Background: the tilt drive of a robot's screen head turns with the neck and needs a cover in two halves. This is the front half, in view of readers, 150 a year.

From the point where the level tilt axis meets the upright pan axis:
- Inside, the drive reaches 40.5 mm from the tilt axis and 54 mm to each side. A 20 mm shaft leaves at both ends.
- Outside, the moving head leaves a radius of 45 mm, and its arms begin 58 mm to each side.
- Below, stop pins reach out to 28.5 mm from the pan axis, and the head leaves 33 mm. The fixed neck begins 55 mm down.
- An M3 thread in the yoke faces forward, 24 mm to one side, 33 mm down and 14 mm ahead.
- The rear half meets it in the plane of both axes. Its two M3 screws come from behind, 18 mm to each side and 35.5 mm up.
- A 5 mm lead with a 12.4 x 6.5 mm plug goes forward to the head, which tilts 11° down and 32° up.

Around the tilt axis there are 4.5 mm between drive and head for wall and clearances. A 2.5 mm shell with a radius of 44 mm leaves 1 mm on each side. It is 114 mm long, 1 mm short of each arm, which leaves 0.5 mm between each end wall and the drive. A stub 64 mm across reaches down and stops 1 mm above the neck, which hides the joint without rubbing, though dust can pass the gap.

The shape joins two crossing cylinders, with screw pillars inside. I sinter it in nylon powder, because 150 a year wouldn't repay a mould with side cores. It is then filled and painted black.

One pillar reaches the yoke, with its screw's head sunk in a well. At the top, two bosses hold threaded inserts for the rear half's screws, so readers see no screws there. The shaft leaves through 25 mm holes. A slot of 17 x 11 mm, 10° above level, passes the plug and lets the lead move as the head tilts.

CAD program (CadQuery, mm):

```python
"""Front barrel."""

import math

import cadquery as cq

NECK_TOP = 1340
TILT_Z = 1398
COVER_T = 2.5
BARREL_R = 44
BARREL_X = 57
STUB_D = 64
GEAR_NOSE = (23.5, 2)
HOUSING_LID = 3
YOKE_W = 28
YOKE_Z = (-38, -28)
BARREL_SCREW_X = 24
BARREL_JOIN, BARREL_PORT = (18, 35.5), (17, 11, 10)  # the cable's slot: length, width, and angle above level
HOUSING_TOP = NECK_TOP + HOUSING_LID
SIDES = (-1, 1)
CLEAR = {3: 3.4, 4: 4.5, 5: 5.5, 6: 6.6, 8: 9}

BARREL_JOINS = [(side * BARREL_JOIN[0], BARREL_JOIN[1]) for side in SIDES]
BARREL_FIX = (BARREL_SCREW_X, sum(YOKE_Z) / 2)
STUB_L = TILT_Z - HOUSING_TOP - 1


def barrel_form(inset):
    stub = cq.Workplane("XY").circle(STUB_D / 2 - inset).extrude(-(STUB_L + inset))
    return (
        cq.Workplane("YZ")
        .circle(BARREL_R - inset)
        .extrude(BARREL_X - inset, both=True)
        .edges("%CIRCLE")
        .fillet(3.5 - inset)
        .union(stub)
    )


def front(points, d, depth, start=0):
    """Round bars at those places, running forward from start."""
    return cq.Workplane("XZ").workplane(offset=start).pushPoints(points).circle(d / 2).extrude(depth)


fix_boss = front([BARREL_FIX], 9, BARREL_R, YOKE_W / 2)
join_bosses = cq.Workplane("XZ").pushPoints(BARREL_JOINS).circle(4.8).extrude(BARREL_R, both=True)
bosses = fix_boss.union(join_bosses).intersect(barrel_form(1))

cover = barrel_form(0).cut(barrel_form(COVER_T))
front_space = cq.Workplane("XZ").rect(3 * BARREL_X, 3 * BARREL_X).extrude(BARREL_R + 1)
half = cover.union(bosses).intersect(front_space)

half = half.cut(cq.Workplane("YZ").circle((GEAR_NOSE[0] + 1.5) / 2).extrude(1.5 * BARREL_X, both=True))

half = half.cut(front([BARREL_FIX], CLEAR[3], 8, YOKE_W / 2))
half = half.cut(front([BARREL_FIX], 6.2, BARREL_R, YOKE_W / 2 + 3))

half = half.cut(front(BARREL_JOINS, 3 + 1, 5))
half = half.cut(front(BARREL_JOINS, 3 + 0.4, 7))

port_angle = math.radians(BARREL_PORT[2])
port_way = cq.Vector(0, -math.cos(port_angle), math.sin(port_angle))
port = (
    cq.Workplane(cq.Plane(origin=port_way * BARREL_R, xDir=(1, 0, 0), normal=port_way))
    .slot2D(*BARREL_PORT[:2])
    .extrude(6, both=True)
)
half = half.cut(port)

result = half
```
